A robot's wrist nods in a fork and carries the last rotary joint. Datum: the point where the nodding axis (y) crosses the tool axis (z, up).

- The fork's inner faces are at y = ±35.5.
- Near side: a reducer output, 50 mm across, ends at y = −18, with eight M3 threads on a 26 mm circle. Its fixed case, 62 mm across, reaches in to y = −27.
- Far side: a ball bearing, 37 mm outside and 7 mm wide, with its outer face at y = 34. A shaft with a bevel gear, 21.4 mm across, comes in through it.
- Below: a second reducer, with a 58 mm flange against z = −68, a 45 mm body up to z = −41, a 22 mm neck from there up to z = −21 and six M3 screws on a 52 mm circle. Its gear meets the first.
- Peak torque: 29 N m nodding, 17 N m at the tool.
- Both joints need a 3 mm zero-setting hole. The nodding joint's faces one in the fork's far ear, on a 69 mm circle, 22.5° from +x toward +z. The tool's is on the nose's +y side at z = −62, in line with one in the head's adapter at z = −88. 20 a year.

Two crossing cylinders with three open mouths make a compact sand casting in A356. It is cast solid, and the three mouths are then faced and bored, which puts every bearing seat on a machined surface.

The body is 68 mm wide, so 1.5 mm stay free on each side of the fork. On the near side a 64 mm relief clears the fixed case by 1 mm all round. Behind it a 4 mm web takes the reducer's screws, each of which carries 29 / (0.013 × 8) = 0.28 kN at peak.

The bearing's seat is bored 0.02 mm wide and 0.5 mm deep in excess. The outer ring can slide, and the reducer alone locates the wrist.

Below, the nose widens to 67 mm round the 58 mm flange, which leaves a 4.5 mm wall. A 26 mm bore gives the gears room to mesh.

CAD program (CadQuery, mm):

```python
"""Wrist."""

import math
import cadquery as cq

BEND_CIRCLE = 69
BEND_BODY = 62
BEND_OUT = 50
BEND_REACH = 23
BEND_OUT_CIRCLE = 26
TWIST_FLANGE = 58
TWIST_CIRCLE = 52
TWIST_BODY = 45
TWIST_SEAT = -68
B6805 = (25, 37, 7)
SLIDE, FLOAT = 0.02, 0.5  # round and behind an outer ring, which slides in its H7 seat: the reducer alone locates the link
HOME_PIN, HOME_DEPTH = 3, 3  # each axis has a pair of reamed holes; a gauge pin or a key with two pins lines them up, and gives its encoder its zero again
FORE_SEAT = 41
WRIST_R, WRIST_HALF, NECK_R, NOSE_R, NOSE_Z = 38, 34, 31, 33.5, (-54, -77)
WRIST_WALL, TWIST_HOME_Z = 4, -62  # the second: level of the tool joint's zero-setting hole in the wrist
PITCH, CLEARANCE, TAP_DRILL = 0.5, 3.4, 2.5  # M3
POINT, JIG_POINT = (0.5 / math.tan(math.radians(angle / 2)) for angle in (140, 118))  # length of a drill's point for each mm of diameter

BEND_HOME = 180 / 8  # between two screws; a pin goes through ear and wrist when the flange looks down
BEND_FACE = FORE_SEAT - BEND_REACH


def turned(points):
    """Revolves a profile of (radius, z) points about z."""
    return cq.Workplane("XZ").polyline(points).close().revolve(360, (0, 0, 0), (0, 1, 0))


def placed(workplane, tool):
    """Puts a tool at each point of a workplane, or at its origin."""
    return workplane.eachpoint(lambda place: tool.val().moved(place), True)


def seat(steps):
    """A stepped bore: (diameter, depth, lead-in) from the mouth down."""
    points, top = [(0, 0)], 0
    for d, depth, lead in steps:
        points += [(d / 2 + lead, -top), (d / 2, -top - lead)] if lead else [(d / 2, -top)]
        points.append((d / 2, -depth))
        top = depth
    return turned([*points, (0, -top)])


def blind_hole(d, depth, pilot, extra, point=POINT):
    """A reamed or tapped hole; its pilot drill goes deeper by extra and the drill's point."""
    deep = depth + extra
    return turned([(0, 0), (d / 2, 0), (d / 2, -depth), (pilot / 2, -depth), (pilot / 2, -deep), (0, -deep - pilot * point)])


# skin
body = cq.Workplane("XZ").circle(WRIST_R).extrude(WRIST_HALF, both=True)
body = body.union(turned([
    (0, 0), (NECK_R, 0), (NECK_R, NOSE_Z[0] + 4), (NOSE_R, NOSE_Z[0]),
    (NOSE_R, NOSE_Z[1] + 2), (NOSE_R - 2, NOSE_Z[1]), (0, NOSE_Z[1]),
]))

# bend joint: the reducer's seat, the bearing's seat, the home hole and the output's screws
inner = BEND_FACE - WRIST_WALL
body = body.cut(placed(
    cq.Workplane("XZ", origin=(0, -WRIST_HALF, 0)),
    seat([(BEND_BODY + 2, 8, 0.5), (BEND_OUT, WRIST_HALF - BEND_FACE, 0.5), (16, WRIST_HALF - inner + 3, 0)]),
))
body = body.cut(placed(
    cq.Workplane("ZX", origin=(0, WRIST_HALF, 0)),
    seat([(B6805[1] + SLIDE, B6805[2] + FLOAT, 0.5), (33, WRIST_HALF + inner, 0)]),
))
home = math.radians(BEND_HOME)
body = body.cut(placed(
    cq.Workplane("ZX", origin=(0, WRIST_HALF, 0))
    .pushPoints([(BEND_CIRCLE / 2 * math.sin(home), BEND_CIRCLE / 2 * math.cos(home))]),
    blind_hole(HOME_PIN, 2 * HOME_DEPTH, HOME_PIN - 0.2, 1),
))
body = body.cut(
    cq.Workplane("XZ", origin=(0, -BEND_FACE, 0))
    .polarArray(BEND_OUT_CIRCLE / 2, 0, 360, 8)
    .circle(CLEARANCE / 2)
    .extrude(-WRIST_WALL)
)

# twist joint: the reducer's seat and its screws
body = body.cut(placed(
    cq.Workplane("YX", origin=(0, 0, NOSE_Z[1])),
    seat([(TWIST_FLANGE, TWIST_SEAT - NOSE_Z[1], 0.5), (TWIST_BODY, 37, 0.5), (26, -NOSE_Z[1] - 8, 0)]),
))
body = body.cut(placed(
    cq.Workplane("YX", origin=(0, 0, TWIST_SEAT)).polarArray(TWIST_CIRCLE / 2, 90, 360, 6),
    blind_hole(3, 8, TAP_DRILL, 3 * PITCH),
))

# the twist joint's home hole, drilled by hand; it starts 1 mm further out, as the cast face may lie there
body = body.cut(placed(
    cq.Workplane("ZX", origin=(0, NOSE_R + 1, TWIST_HOME_Z)),
    blind_hole(HOME_PIN, HOME_DEPTH + 1, HOME_PIN - 0.2, 0.5, JIG_POINT),
))

result = body
```
